This upright shaft carries a robot's whole arm, and lets its wiring in. Heights are from the lower bearing's underside.

- 0 to 7 and 35 to 42: two 6804 bearings, 20 mm bore.
- 42 to 52.5: the driving wheel, 20 mm bore, with a 4 mm cross hole at 49.
- 54 to 66: the arm's cast frame, bore 20 H7, fitted from above.
- 72 to 77 and 100 to 105: two 6801 bearings, 12 mm bore, of a sleeve that turns freely. A 0.5 mm wave washer lies on top.

A 3 mm hose and two thin leads with plugs up to 6 x 2.8 mm come in from above, through a liner of 8.1 mm outside diameter, and leave sideways into the arm between 66 and 72.

The drive peaks at 1.8 N m, and a hand on the arm adds 8.6 N m of bending. Make 10,000 a year.

Wiring is needed only above 66, so the shaft stays solid below that and hollow above. It is turned from free-cutting steel bar and blackened.

Under the leaning hand, the weakest section is at the 4 mm cross hole: 8.6 N m over 785 - 267 = 518 mm³ gives 17 MPa.

A 23 mm collar from 52.5 to 54 is the stop for the wheel below it and the frame above it. The frame's seat is 20.04 mm js6, a press fit with at least 0.012 mm of interference, so no key or screw is needed. The bearing seats are 0.01 mm under size, to slide on.

The top is 12 mm with an 8 mm bore, which leaves 2 mm of wall and grips the liner. A 14.5 mm shoulder at 72 carries the sleeve's lower bearing. Below it a window of 7 x 5.2 mm with 2 mm corners lets the plugs through. Circlip grooves at both ends hold the bearings.

The part in build123d (millimetres):

```python
"""Shoulder shaft. The lower bearing's underside is at z = 30, so z is 30 more than the brief's heights."""

import math
from build123d import *

BASE_Z = 30
B6804 = (20, 32, 7)
B6801 = (12, 21, 5)
LOWER_BEARING_Z = BASE_Z
PIN_Z = 79
PIN_D = 4
WHEEL_TOP = 82.5
SPIGOT_Z = 84
HUB_BOSS_Z = 96
DRUM_Z = 102
SLEEVE_TOP = 135
COLLAR_D = 14.5
CABLE_BORE = 8
WINDOW_WIDE = 7
WINDOW_TOP = 101.5
SHAFT_PRESS = 0.04
RING_PLAY = 0.01
CUT = Mode.SUBTRACT


def circles(points, d):
    with BuildSketch(mode=Mode.PRIVATE) as s:
        with Locations(*points):
            Circle(d / 2)
    return s.sketch


def panel(x0, x1, y0, y1, r=0):
    with BuildSketch(mode=Mode.PRIVATE) as s:
        with Locations(((x0 + x1) / 2, (y0 + y1) / 2)):
            RectangleRounded(abs(x1 - x0), abs(y1 - y0), r) if r else Rectangle(abs(x1 - x0), abs(y1 - y0))
    return s.sketch


def drafted(sketch, a, b, draft, on):
    solids = []
    for face in sketch.faces():
        face = face if face.normal_at().Z > 0 else -face
        solid = Solid.extrude_taper(face, (0, 0, abs(b - a)), draft) if draft else Solid.extrude(face, (0, 0, abs(b - a)))
        solids.append(on.offset(a).location * (solid if b > a else solid.mirror(Plane.XY)))
    return solids


def along_x(sketch, x0, x1, draft=0, mode=Mode.ADD):
    """Extrudes a sketch in y and z from x0 to x1; its sides lean in by the draft on the way."""
    add(drafted(sketch, x0, x1, draft, Plane.YZ), mode=mode)


def turned(profile, at=(0, 0), mode=Mode.ADD):
    """Revolves a profile of (diameter, z) about the upright through a point."""
    with BuildSketch(Plane.XZ, mode=Mode.PRIVATE) as s:
        Polygon(*[(d / 2, z) for d, z in profile], align=None)
    add(Pos(*at) * Solid.revolve(s.sketch.face(), 360, Axis.Z), mode=mode)


def hollow_stub(z0, top):
    """Outside of the end that carries two 6801 bearings, from its collar at z0 to the circlip (DIN 471) above top."""
    d = B6801[0] - RING_PLAY
    return [(COLLAR_D, z0), (COLLAR_D, DRUM_Z), (d, DRUM_Z), (d, top + 0.5), (11.5, top + 0.5), (11.5, top + 1.6), (d, top + 1.6), (d, top + 2.2), (d - 0.6, top + 2.5)]


def cable_bore(floor, top):
    return [(CABLE_BORE + 2.4, top + 2.5), (CABLE_BORE, top + 1.3), (CABLE_BORE, floor), (0, floor - CABLE_BORE / 2 * math.tan(math.radians(20)))]


SHAFT_END_Z, SHAFT_D = LOWER_BEARING_Z - 2.7, B6804[0] - RING_PLAY
SHAFT_PROFILE = [(0, SHAFT_END_Z), (SHAFT_D - 1, SHAFT_END_Z), (SHAFT_D, SHAFT_END_Z + 0.5), (SHAFT_D, LOWER_BEARING_Z - 1.3), (19, LOWER_BEARING_Z - 1.3), (19, LOWER_BEARING_Z),
                 (SHAFT_D, LOWER_BEARING_Z), (SHAFT_D, WHEEL_TOP), (23, WHEEL_TOP), (23, SPIGOT_Z), (B6804[0] + SHAFT_PRESS, SPIGOT_Z), (B6804[0] + SHAFT_PRESS, HUB_BOSS_Z - 1), (B6804[0] - 0.6, HUB_BOSS_Z),
                 *hollow_stub(HUB_BOSS_Z, SLEEVE_TOP), *cable_bore(HUB_BOSS_Z, SLEEVE_TOP)]
WINDOW_R = 2

with BuildPart() as p:
    turned(SHAFT_PROFILE)
    along_x(panel(-WINDOW_WIDE / 2, WINDOW_WIDE / 2, HUB_BOSS_Z + 0.3, WINDOW_TOP, WINDOW_R), 0, COLLAR_D, mode=CUT)
    along_x(circles([(0, PIN_Z)], PIN_D), -B6804[0], B6804[0], mode=CUT)

result = p.part
```
